This bracket clamps a 10.5 mm round steel bar to a drum. Three hold a floor tom's legs and two hang the rack toms on their arms, which makes 50,000 a year. Take the seating face as datum. The bar runs parallel to it, 19 mm out, and must slide and turn freely until a hand-turned M8 screw presses on it from the side, parallel to the seat, with 1.6 kN. Two M5 screws come through the seat from behind, 44 mm apart along the bar's direction, on its centreline. On a floor tom, the bar pushes lengthwise with up to 300 N. On a rack tom, a stroke tilts the bar away from the seat with up to 32 Nm. The bracket is visible and handled.

Fifty thousand a year of a shape with a boss, a screw block and a hollow back suits zinc die casting, with the bar's hole drilled and the threads tapped afterwards.

A round boss, 26 mm at its root, stands on a 64 mm long plate and carries the bar in a 10.7 mm hole about 25 mm long. The boss is hollow up to the bar, with walls of about 3 mm, so it cools evenly. The hollow back cuts the boss's wall away near the seat, so the boss stands only on the plate's skin. Under 32 Nm that skin carries up to 32,000 / (π × 12.7²) = 63 N/mm round the boss, and bends across a gap of about 4 mm to the rim and the screw pillars. In a 2.5 mm skin, 6 × (63 × 4 / 2) / 2.5² would give roughly 120 MPa, where zinc stands about 50 MPa over many strokes. The hollow in the plate is therefore only 6 mm deep, which leaves a 5 mm skin and brings this down to about 30 MPa.

The side block gives the M8 screw about 12 mm of thread. Its 1.6 kN grips the bar on two sides: 2 × 0.15 × 1.6 kN = 480 N, above the 300 N push. Two pillars in the hollow plate take the M5 screws.

The part in FreeCAD (millimetres):

```python
"""Bracket."""

import math

import FreeCAD as App
import Part
from FreeCAD import Vector

DRAFT = 1
BRACKET_L = 64
BRACKET_W = 44
BRACKET_H = 11
BAR_X = 19
BRACKET_SCREWS = (-22, 22)

X = Vector(1, 0, 0)


def outline(end, side, end_radius, side_radius):
    """Six corners (y, z, radius), from the right-hand corners end (y, z) and side (y, 0)."""
    y, z = end
    return [
        (y, -z, end_radius),
        (side, 0, side_radius),
        (y, z, end_radius),
        (-y, z, end_radius),
        (-side, 0, side_radius),
        (-y, -z, end_radius),
    ]


def tapered(corners, height, taper):
    """A solid along x that narrows from counter-clockwise corners (y, z, radius) at x = 0."""
    points = [Vector(0, y, z) for y, z, _ in corners]
    normals = [(points[(i + 1) % len(points)] - p).cross(X).normalize() for i, p in enumerate(points)]
    sections = []
    for x in (0, height):
        inset = x * math.tan(math.radians(taper))
        arcs = []
        for i, (_, _, radius) in enumerate(corners):
            n1, n2 = normals[i - 1], normals[i]
            center = points[i] - (n1 + n2) * (radius / (1 + n1.dot(n2))) + X * x
            middle = (n1 + n2).normalize()
            arcs.append([center + n * (radius - inset) for n in (n1, middle, n2)])
        edges = []
        for i, arc in enumerate(arcs):
            edges.append(Part.Arc(*arc).toShape())
            edges.append(Part.LineSegment(arc[2], arcs[(i + 1) % len(arcs)][0]).toShape())
        sections.append(Part.Wire(edges))
    return Part.makeLoft(sections, True, True)


# plate
bracket = tapered(outline((9, BRACKET_L / 2), BRACKET_W / 2, 5, 14), BRACKET_H, 12)

# boss for the bar
boss = Part.makeCone(13, 12, BAR_X + 8.5, X, X)
boss = boss.makeFillet(6, [e for e in boss.Edges if e.BoundBox.XMin > BAR_X + 9])
bracket = bracket.fuse(boss)

# block for the clamping screw
block = tapered([(9, -7.5, 2), (9, 7.5, 2), (-9, 7.5, 2), (-9, -7.5, 2)], BAR_X + 6, DRAFT)
bracket = bracket.fuse(block.translated(Vector(1, 9, 0)))

# hollow back, under a 5 mm skin that carries the boss
pocket = tapered(outline((7.5, 26.5), BRACKET_W / 2 - 3.5, 1, 10), BRACKET_H - 5, 3)
bracket = bracket.cut(pocket)

# screw posts
for z in BRACKET_SCREWS:
    bracket = bracket.fuse(Part.makeCone(4.9, 5.3, BRACKET_H - 2, Vector(0, 0, z), X))

# core in the boss
bracket = bracket.cut(Part.makeCone(10, 9, BAR_X - 7.5, Vector(0, 0, 0), X))

# holes for the bar, the clamping screw and the bracket screws
bar_hole = Part.makeCylinder(10.7 / 2, 28, Vector(BAR_X, 0, -14))
clamp_hole = Part.makeCylinder(8 / 2, 15, Vector(BAR_X, 18, 0), Vector(0, -1, 0))
screw_holes = [Part.makeCylinder(5 / 2, 7.5, Vector(0, 0, z), X) for z in BRACKET_SCREWS]

result = bracket.cut([bar_hole, clamp_hole, *screw_holes]).removeSplitter()
Part.show(result)
```
